The core and coils of a transformer hang from the tank's cover by four M12 rods, so that cover and core can be lifted out together. This part holds the upper end of one rod.

The cover is a 5 mm steel plate with a flat underside, which is the datum. The rod hangs square to it, 372 mm to the side of the cover's middle and 133 mm to the front or rear. Its top normally lies 10 mm below the datum. It must be able to go higher or lower, as the core's height varies, and an M12 nut locks it from below. Oil stands against the underside, and the cover must not be pierced.

Core and coils weigh about 625 kg by estimate. If two opposite rods carry everything, each pulls with 625 × 9.81 / 2 = 3.1 kN. The oil reaches 102 °C. Please plan for 4,000 a year.

A 5 mm cover is too thin to hold an M12 thread under load, and a hole through it could leak. The thread therefore goes into a round boss that is welded to the underside and leaves the cover whole.

**Height, 28 mm.** The rod takes up 18 mm of thread, one and a half diameters. The 10 mm above its end lets it be screwed further in when the core stands high. The M12 thread runs right through, so all of that travel can be used.

**Diameter, 24 mm.** The lower face is 22 mm across inside its 1 mm chamfer and carries the whole lock nut, which measures 21 mm over its corners. The ring of steel round the thread has 339 mm², so 3.1 kN makes only 9 MPa.

S235 suits the weld to the cover, and turning from bar suits the shape. The thread is masked when the cover is painted, as paint in it would stop the rod.

The model, in FreeCAD:

```python
"""Hanger boss, drawn upside down: z = 0 is the face welded to the cover's underside, and z runs down from there to the lock nut."""

import FreeCAD as App
import Part
from FreeCAD import Vector

MOUTH = 0.5  # chamfer at the mouths of threads and bores
HANGER_BOSS_D, HANGER_BOSS_H = 24, 28


def disc(d, z0, z1):
    """A cylinder on the z axis of the piece being built."""
    return Part.makeCylinder(d / 2, z1 - z0, Vector(0, 0, z0))


def rims(piece, d, *heights):
    """The round edges of that diameter at those heights."""
    return [e for e in piece.Edges if isinstance(e.Curve, Part.Circle) and abs(e.Curve.Radius - d / 2) < 1e-3 and any(abs(e.Curve.Center.z - z) < 1e-3 for z in heights)]


thread_d = 12
outside = HANGER_BOSS_D
height = HANGER_BOSS_H
edge = 1

piece = disc(outside, 0, height).cut(disc(thread_d, -1, height + 1))
piece = piece.makeChamfer(edge, rims(piece, outside, height))
piece = piece.makeChamfer(MOUTH, rims(piece, thread_d, height))

result = piece
Part.show(result)
```
